A robotic finger's first bone is two aluminium cheeks, and it needs a smooth outside that people see and touch.

Datum: the knuckle axis, y toward the back of the hand, z along the finger. The cheeks are 2 mm thick and 12.3 mm over their outsides. Each has M2 threads at (0, 15.5) and (3.2, 33). At (3.5, 45) the middle joint's axle, 3.2 mm thick, stands 0.95 mm out of each cheek and has an M2 thread in its end. Round that axle the fingertip, with a tongue 8 mm wide, folds forward by 103 degrees, and a link moves in front of it. The knuckle's round barrel, radius 10.5, must stay free. Neighbouring fingers stand 19 mm apart at the knuckles. The cheeks carry the joint loads; this part feels only the grasped object. 600 a year.

A one-piece sleeve that slides over the cheeks from the tip end has no seam to feel. In sintered PA12 it needs no mould with cores from both ends. It is smoothed and painted.

It is 16 mm wide, which leaves about 3 mm to the next finger. The walls are 1.65 mm at the sides and 1.2 mm front and back; the 3 mm edge rounding thins the corners to about 0.75.

A printed bore needs 0.2 mm of play on the cheeks. Screws would pull the wall in across that gap, so a 4.6 mm boss under each one reaches down to the metal. All six screws are countersunk.

The window in front starts at z = 29.5 and is 9 mm wide, 0.5 mm clear of the tongue on each side. The lower edge is cut back round the barrel, and the mouth is flared to start over the cheeks.

CAD program (build123d, mm):

```python
"""Finger shell. A sleeve over the cheeks, with a window in front for the link and the folding tip."""

from build123d import *

CHEEK_T, CHEEK_IN = 2, 4.15
CHEEK_OUT = CHEEK_IN + CHEEK_T
PIVOT = (3.5, 45)
SHELL_SCREWS = [(0, 15.5), (3.2, 33)]
FINGER_W, FINGER_EDGE, SHELL_WALL, SHELL_WINDOW_W, SHELL_WINDOW_Z = 16, 3, 1.2, 9, 29.5
PRINT_PLAY = 0.2  # between a printed shell and the metal in it
SHELL_BOSS_D = 4.6  # inside the shell, under each screw, down to the cheek
SCREW_HEAD_D = 3.8
SCREW_HEAD_RIM = 0.3
AXLE_D = 3.2


def outline(*corners):
    """A polygon; a corner (u, v, r) is rounded with the radius r."""
    with BuildSketch() as sketch:
        with BuildLine():
            Polyline(*[c[:2] for c in corners], close=True)
        make_face()
        for c in corners:
            if len(c) == 3:
                fillet(sketch.vertices().sort_by_distance((c[0], c[1], 0))[0], c[2])
    return sketch.sketch


def side(x):
    """Sketch plane for (y, z) outlines; it extrudes toward +x."""
    return Plane.YZ.offset(x)


def front(y):
    """Sketch plane for (x, z) outlines; it extrudes toward -y."""
    return Plane.XZ.offset(-y)


def level(z):
    return Plane.XY.offset(z)


def prism(sketch, plane, start, end):
    """The sketch drawn out between two side, front or level planes."""
    with BuildPart() as part:
        extrude(plane(start) * sketch, end - start, dir={side: (1, 0, 0), front: (0, 1, 0), level: (0, 0, 1)}[plane])
    return part.part


def turned(*corners):
    """A body of revolution about z from its (radius, z) corners."""
    with BuildPart() as part:
        revolve(Plane.XZ * outline(*corners), Axis.Z)
    return part.part


def countersink(head, hole, land, depth):
    return turned((0, 1), (head / 2, 1), (head / 2, -land), (hole / 2, -land - (head - hole) / 2), (hole / 2, -depth), (0, -depth))


def shell_outline(wall=0):
    with BuildSketch() as sketch:
        add(outline((-7.7, 8), (11.2, 8), (10.6, 32, 50), (7.5, 49.7, 4.2), (-1, 49.7, 4.2), (-4.5, 40.5, 20)))
        if wall:
            offset(amount=-wall)
    return sketch.sketch


room = CHEEK_OUT + PRINT_PLAY
with BuildPart() as shell:
    add(prism(shell_outline(), side, -FINGER_W / 2, FINGER_W / 2))
    fillet([e for f in shell.faces().filter_by(Axis.X) for e in f.edges() if e.center().Z > 9], FINGER_EDGE)
    add(prism(shell_outline(SHELL_WALL), side, -room, room), mode=Mode.SUBTRACT)
    with Locations([Pos(way * CHEEK_OUT, y, z) * Rot(0, way * 90, 0) for way in (-1, 1) for y, z in (*SHELL_SCREWS, PIVOT)]):
        add(turned((0, 0), (SHELL_BOSS_D / 2, 0), (SHELL_BOSS_D / 2 + 3 * PRINT_PLAY, 1.5 * PRINT_PLAY), (0, 1.5 * PRINT_PLAY)))
    add(prism(outline((-room - 0.4, 12.2), (room + 0.4, 12.2), (CHEEK_OUT, 13.8), (-CHEEK_OUT, 13.8)), front, -4.5, 8.5), mode=Mode.SUBTRACT)  # lead-in
    add(prism(outline((-12, 0), (14, 0), (14, 13), (7, 13), (3, 12.2), (-2.5, 12.2), (-5.5, 13.5, 2), (-12, 19)), side, -FINGER_W, FINGER_W), mode=Mode.SUBTRACT)
    add(prism(outline((-12, SHELL_WINDOW_Z), (3, SHELL_WINDOW_Z), (5, 42), (14, 42), (14, 55), (-12, 55)), side, -SHELL_WINDOW_W / 2, SHELL_WINDOW_W / 2), mode=Mode.SUBTRACT)
    for hole, centres in ((2.2, SHELL_SCREWS), (AXLE_D + PRINT_PLAY, [PIVOT])):
        with Locations([Pos(way * FINGER_W / 2, y, z) * Rot(0, way * 90, 0) for way in (-1, 1) for y, z in centres]):
            add(countersink(SCREW_HEAD_D, hole, SCREW_HEAD_RIM, 3), mode=Mode.SUBTRACT)

result = shell.part
```
